Two cranks per toy, so 200,000 a year. Each sits on one end of the crankshaft and moves the legs on its side of a walking dog.

Distances run outward from the dog's mid-plane, on the shaft axis. The steel shaft is 5 mm with a flat 0.5 mm deep, and ends at 23 mm. It has such a flat at both ends, facing the same way, and a knurl that holds the cranks against a sideways knock. The two cranks are alike and must stand opposed, half a turn apart. The crank's bearing is a plain 9.15 mm bore from 16.4 to 22 mm; another hub ends at 16.2. Outside the bearing there is a round recess of 8.1 mm radius up to 23.7 mm.

On a circle of 3 mm radius it must carry a link from 24.4 to 26.8 mm, with a 6.17 mm eye, and a leg from 27 to 30.4 mm, with a 6.12 mm hole. Both turn freely and must stay on.

A leg held by a child puts 37 N on that circle at mid-stroke; allow 75 N near the stroke's ends. Speed is 120 rpm, in greased plastic bearings. The air may be damp.

Hub, web and pin make one nylon moulding, so the crank is also its own bearing journal. Nylon takes knocks, but it grows when pressed onto a shaft and again in damp air. I therefore make the hub 8.85 mm for the 9.15 mm bore.

The socket is 4.92 mm with a flat, a press fit that goes on only one way round. The flat lies a quarter turn from the pin, so the same crank, turned round for the shaft's other end, stands opposed. It is 6.5 mm deep and takes the shaft to its end, leaving 1.2 mm of web as a floor.

The web is a 2 mm disc of 13 mm diameter, set 0.5 mm toward the pin. It reaches 7 mm from the axis, so it clears the recess all round.

The pin is 5.8 mm and ends at 30.6 mm, 0.2 mm beyond the leg. A pilot hole in it takes a washer-head screw that keeps link and leg on. With 75 N on the leg, 4.5 mm from the pin's root, the bending stress is 75 × 4.5/18.9 = 18 MPa, which damp nylon stands.

The part in build123d (millimetres):

```python
"""Leg crank."""

import math
from build123d import *

THROW = 3
WALL = 1.6
LEAD = 0.4
PILOT_D = 2.1
AXLE_D, AXLE_FLAT, AXLE_GRIP, CRANKSHAFT_L = 5, 0.5, 0.08, 46
GEARBOX_HALF = 18
TORSO_HALF = 22
JOURNAL_D = 9
POST_D = 6
WEB_D = 13
CRANK_HUB_D, CRANK_PIN_D = JOURNAL_D - 0.15, POST_D - 0.2  # the nylon crank grows as it is pressed on, and again in damp air
LINK_Z = 24.4
POST_Z = 30.6
GEARBOX_IN = GEARBOX_HALF - WALL
JOURNAL_END = GEARBOX_IN + 0.1
CUT = Mode.SUBTRACT


def peg(at, d, root, tip, mode=Mode.ADD, draft=0.5, lead=0):
    """A round post or hole along z, of diameter d at its tip, that widens toward its root; lead chamfers a post's tip or a hole's mouth."""
    length = abs(tip - root)
    radius = lambda z: d / 2 + (length - z) * math.tan(math.radians(draft))
    side = [(radius(0), 0), (d / 2, length)]
    if lead and mode == CUT:
        side[:1] = (radius(0) + lead, 0), (radius(lead), lead)
    elif lead:
        side[1:] = (radius(length - lead), length - lead), (d / 2 - lead, length)
    profile = Face(Wire.make_polygon([(r, 0, z) for r, z in ((0, 0), *side, (0, length))]))
    revolve(Pos(*at, root) * Rot(X=0 if tip > root else 180) * profile, Axis((*at, 0), (0, 0, 1)), mode=mode)


def drum(at, d, z0, z1, mode=Mode.ADD, lead=0):
    peg(at, d, z0, z1, mode, 0, lead)


def axle_socket(mouth, floor, flat):
    """A press fit on the crankshaft; flat is the side, along y, on which the shaft's flat lies."""
    d, way = AXLE_D - AXLE_GRIP, math.copysign(1, floor - mouth)
    with BuildSketch(Plane.XY.offset(mouth), mode=Mode.PRIVATE) as hole:
        Circle(d / 2)
        with Locations((0, flat * (d - AXLE_FLAT))):
            Rectangle(d, d, mode=CUT)
    extrude(hole.sketch, abs(floor - mouth), dir=(0, 0, way), mode=CUT)
    return hole.sketch


pin = (THROW, 0)
with BuildPart() as crank:
    peg((0, 0), CRANK_HUB_D, TORSO_HALF + 0.2, JOURNAL_END, lead=LEAD)
    drum((0.5, 0), WEB_D, TORSO_HALF + 0.2, LINK_Z - 0.2)
    peg(pin, CRANK_PIN_D, LINK_Z - 0.2, POST_Z, lead=LEAD)
    socket = axle_socket(JOURNAL_END, CRANKSHAFT_L / 2, 1)
    loft([offset(socket, LEAD, kind=Kind.INTERSECTION, mode=Mode.PRIVATE), Pos(Z=LEAD) * socket], mode=CUT)
    peg(pin, PILOT_D - 0.08, POST_Z, POST_Z - 6.6, CUT, lead=LEAD)

result = crank.part
```
